Under a mower's plastic blade carrier, which spins at 2,800 rpm, a smooth shield must slide over stubble and take the scrapes of roots and stones. From the disc's axis and the blades' lower face at z 0, the carrier offers a flat seat at z −6 out to radius 28 mm, with three M4 screw points at 18 mm radius and, midway between them, three 3.9 mm pegs at 19 mm radius; the blades pivot at 119 mm, swing inward to 96 mm, and hang on screw heads 9 mm across that reach z −2.4. The shield must leave blades and heads free, run true, and resist wet grass; 20,000 a year.

Stones would soon wear a plastic face at this speed, and plain steel would rust in wet grass, so the plate is 0.8 mm stainless 304.

It is dished. The middle is flat out to 34 mm and lies on the carrier's seat, and from there a cone rises by 4.6 mm to the rim. So the centre touches a hump first, and the rim still stays 1.4 mm below the blades, which can swing in over it. The rim's radius is 113 mm, which clears the blades' screw heads by 1.5 mm.

Three 4.0 mm holes fit the pegs and centre the plate within 0.05 mm. At about 0.25 kg that offset pulls with only 1.1 N at full speed. The screw holes are 4.3 mm, so the screws clamp and do not fight the pegs.

One draw forms the shallow dish, and the rim is trimmed and the holes pierced afterwards, so that they are true to it.

CAD program (build123d, mm):

```python
"""Lower plate."""

import math
from build123d import *

PLATE_R = 113
PLATE_T = 0.8
HUB_PCD = 36


def polar(r, angle):
    return r * math.cos(math.radians(angle)), r * math.sin(math.radians(angle))


HUB_FOOT = -3
HUB_HOLES, DISC_PEGS = [polar(HUB_PCD / 2, 120 * k) for k in range(3)], [polar(HUB_PCD / 2 + 1, 60 + 120 * k) for k in range(3)]


def plate_face(t=0):
    """The lower plate's dish from its middle to its rim, t under its upper face."""
    return [(0, HUB_FOOT - 3 - t), (34, HUB_FOOT - 3 - t), (PLATE_R, -1.4 - t)]


PLATE_HOLE_D = (4.3, 4)  # for the screws, and for the pegs

with BuildPart() as plate:
    with BuildSketch(Plane.XZ):
        Polygon(*plate_face(), *reversed(plate_face(PLATE_T)), align=None)
    revolve(axis=Axis.Z)
    with Locations(*HUB_HOLES):
        Hole(PLATE_HOLE_D[0] / 2, 10)
    with Locations(*DISC_PEGS):
        Hole(PLATE_HOLE_D[1] / 2, 10)

result = plate.part
```
